A helicopter's swashplate has a still outer ring and a turning inner ring, with a thin ball bearing between them. The bearing, 30 × 42 × 7, drops into the outer ring from above until its top is flush. This part keeps it there when the servos pull the outer ring down.

- Pull: 400 N at servo stall.
- The outer ring is 50 mm across, with three M3 threads on a radius of 24.5, at 60, 180 and 300 degrees, in lobes of 4.2 radius.
- It may touch only the bearing's outer race, whose face runs from 38.6 to 42 mm diameter.
- The inner ring turns inside it, 36 mm across, and its arms pass 5 mm above the bearing's top.
- Spray mist; 200 a year.

Nothing here needs more than a flat plate, so it is cut by laser from 2 mm 7075 sheet. Bare 7075 pits in spray mist, so the plate is anodised after cutting.

The 39 mm hole decides whether it works. It covers 1.5 mm of the outer race all round, stays off the seal, and clears the turning inner ring by 1.5 mm. The outline follows the outer ring's 50 mm circle and its three lobes, with 3.4 mm holes for the screws.

Height is short under the arms. Plate and button heads take 2 + 1.65 = 3.65 of the 5 mm, which leaves 1.35.

Each screw holds 133 N. From the race to the edge of the screw's head is about 1.4 mm, so the plate beside a screw bends at 133 × 1.4 / (8.4 × 2² / 6) = 33 MPa.

The model, in build123d:

```python
"""Swash retainer. Screwed down over the bearing's outer ring."""

import math
from build123d import *

def sin(degrees):
    return math.sin(math.radians(degrees))


def cos(degrees):
    return math.cos(math.radians(degrees))


CLEAR = {3: 3.4, 4: 4.5, 5: 5.5, 6: 6.6, 8: 9}


def blend(sketch, radius, inside=True):
    """Rounds a sketch's inside corners, as an end mill leaves them, or else its outside corners."""
    shape, corners = sketch.face(), []
    for corner in shape.vertices():
        ring = [Vector(corner) + Vector(cos(a), sin(a)) * 0.1 for a in range(7, 360, 15)]
        share = sum(shape.is_inside(point) for point in ring) / len(ring)
        if share > 0.55 if inside else share < 0.45:
            corners.append(corner)
    fillet(corners, radius)


SWASH_OUTER, RETAINER, RETAINER_LOBE = 25, 2, 4.2
RETAINER_SCREWS = [(24.5 * cos(a), 24.5 * sin(a)) for a in (60, 180, 300)]

with BuildPart() as retainer:
    with BuildSketch() as plan:
        Circle(SWASH_OUTER)
        with Locations(*RETAINER_SCREWS):
            Circle(RETAINER_LOBE)
        blend(plan, 6)
        Circle(19.5, mode=Mode.SUBTRACT)
        with Locations(*RETAINER_SCREWS):
            Circle(CLEAR[3] / 2, mode=Mode.SUBTRACT)
    extrude(amount=RETAINER)

result = retainer.part
```
